A collar clamps round a plain shaft by friction and holds a roll hub in place. This part is the half away from the wrench; two screws pull it onto the shaft. Positions are from the shaft axis and the centre plane through it.

- Shaft: 146.05 mm, +0/-0.025, not to be marked.
- Mating half: outside diameter 190.5 mm, 34.925 mm wide, end faces flush with this part. Its split face is 2.4 mm before the centre plane, and the two split faces must not touch on the shaft. Its screw holes are 13.5 mm.
- Screws: two 1/2-20 UNF, square to the centre plane, 84.7 mm either side of the axis, at half the width. When tight, their tips are 26.5 mm behind the centre plane.
- With no shaft inside, the halves can be screwed shut; the screws must not bottom.
- Pull: 72 kN a screw. Push-off load: 44.5 kN along the shaft on this half.
- The hub bears on one end face, which must run true within 0.1 mm.
- Indoors, damp at times, wiped with oil.
- 1,000 a year.

Two 72 kN threads in a slim half ring set the design. I turn one full ring from cold-drawn C45 tube (480 MPa yield) and saw it into this half and its mate, so the faces come out flush. The 4.76 mm kerf is the gap.

The bore is 146.10 mm, just over the shaft. It is cut in one chucking with the working face, which a fine groove marks.

At the split face each hole starts with a 13.5 mm lead-in, 1 mm deep, left by the drill that makes the mate's holes. It has 3.8 mm of steel outside it and 4.9 mm inside. About 22 mm of thread engages, 1.7 diameters.

The thread runs 31 mm deep from the split face. Screwed shut, the tips reach 28.8 mm, so they don't bottom. The 11.5 mm tap drill goes to 35 mm, and its side opens through the curved rim. A notch 8 mm wide and 1.5 mm deep takes off the feather edge there. Black oxide holds the oil. At a friction coefficient of 0.15 this half holds about 30 kN, 14.5 kN short of the 44.5 kN push-off, so one collar must not carry this load alone. I therefore fit two collars of this kind to each hub, the second with its grooved face hard against the first one's back and 72 kN in each screw too. The two like halves hold about 60 kN, 15.5 kN more than the push-off. Each hub so takes two of this part, which makes 2,000 a year in place of 1,000, and I ask the shaft's designer for 34.9 mm more of plain shaft behind the first collar.

The part in build123d (millimetres):

```python
"""Tapped half."""

from math import cos, radians, sin, tan
from build123d import *

SHAFT = 5.75 * IN  # plain inch shafting, +0/-0.025
BORE = SHAFT + 0.05  # the middle of its tolerance, 0 to 0.1 over the shaft's size
OUTSIDE = 7.5 * IN
WIDTH = 1.375 * IN  # of one collar; two stand side by side to hold the push-off
GAP = 3 / 16 * IN  # the saw cut, which stays open on the shaft
RIM_CHAMFER = 1.2
BORE_CHAMFER = 0.8
GROOVE_CIRCLE = 154.5  # the groove marks the face that is square to the bore
GROOVE_RADIUS = 0.4
GROOVE_DEPTH = 0.25
THREAD = IN / 2
OFFSET = 84.7  # from the shaft's axis; the heads stand outside the rim, so the clearance diameter is 199
CLEARANCE = 13.5
LEAD_IN = 1  # the clearance hole goes on into the tapped half, where it starts the screw straight
DRILL_ANGLE = 140
THREAD_DEPTH = 31  # from the split face, 1.7 pitches past the screw's tip with the gap shut
TAP_DRILL, TAP_DRILL_DEPTH = 11.5, 35  # the hole's side opens on the rim
NOTCH, NOTCH_WIDTH, NOTCH_DEPTH, NOTCH_ANGLE = 16, 8, 1.5, 17.5
NOTCH_CENTRE = (OUTSIDE + NOTCH) / 2 - NOTCH_DEPTH
NOTCH_X, NOTCH_Y = NOTCH_CENTRE * cos(radians(NOTCH_ANGLE)), NOTCH_CENTRE * sin(radians(NOTCH_ANGLE))
SCREW_X = (-OFFSET, OFFSET)
SCREW_Z = WIDTH / 2
FRONT = (0, -1, 0)  # the side of the heads


def screw_planes(y):
    """A plane on each screw's axis, facing the front."""
    return [Plane((x, y, SCREW_Z), x_dir=(1, 0, 0), z_dir=FRONT) for x in SCREW_X]


def point(diameter):
    """The length of a drill's point."""
    return diameter / 2 / tan(radians(DRILL_ANGLE / 2))


def half_ring(side):
    """The turned and sawn blank, behind the gap (side 1) or before it (side -1)."""
    with BuildPart() as half:
        with BuildSketch(Plane.XZ) as section:
            with Locations((BORE / 2, 0)):
                Rectangle((OUTSIDE - BORE) / 2, WIDTH, align=Align.MIN)
            chamfer(section.vertices().group_by(Axis.X)[-1], RIM_CHAMFER)
            chamfer(section.vertices().group_by(Axis.X)[0], BORE_CHAMFER)
            with Locations((GROOVE_CIRCLE / 2, WIDTH - GROOVE_DEPTH + GROOVE_RADIUS)):
                Circle(GROOVE_RADIUS, mode=Mode.SUBTRACT)
        revolve(axis=Axis.Z)
        split(bisect_by=Plane((0, side * GAP / 2, 0), z_dir=(0, side, 0)))
    return half.part


blank = half_ring(1)
with BuildPart() as half:
    add(blank)
    with Locations(*screw_planes(GAP / 2)):
        for drill, depth in ((CLEARANCE, LEAD_IN), (TAP_DRILL, TAP_DRILL_DEPTH)):
            Hole(drill / 2, depth)
            with Locations((0, 0, -depth)):
                Cone(0, drill / 2, point(drill), align=(Align.CENTER, Align.CENTER, Align.MAX), mode=Mode.SUBTRACT)
        Hole(THREAD / 2, THREAD_DEPTH)  # 1/2-20 UNF-2B
    with Locations((-NOTCH_X, NOTCH_Y, SCREW_Z), (NOTCH_X, NOTCH_Y, SCREW_Z)):
        Cylinder(NOTCH / 2, NOTCH_WIDTH, mode=Mode.SUBTRACT)

result = half.part
```
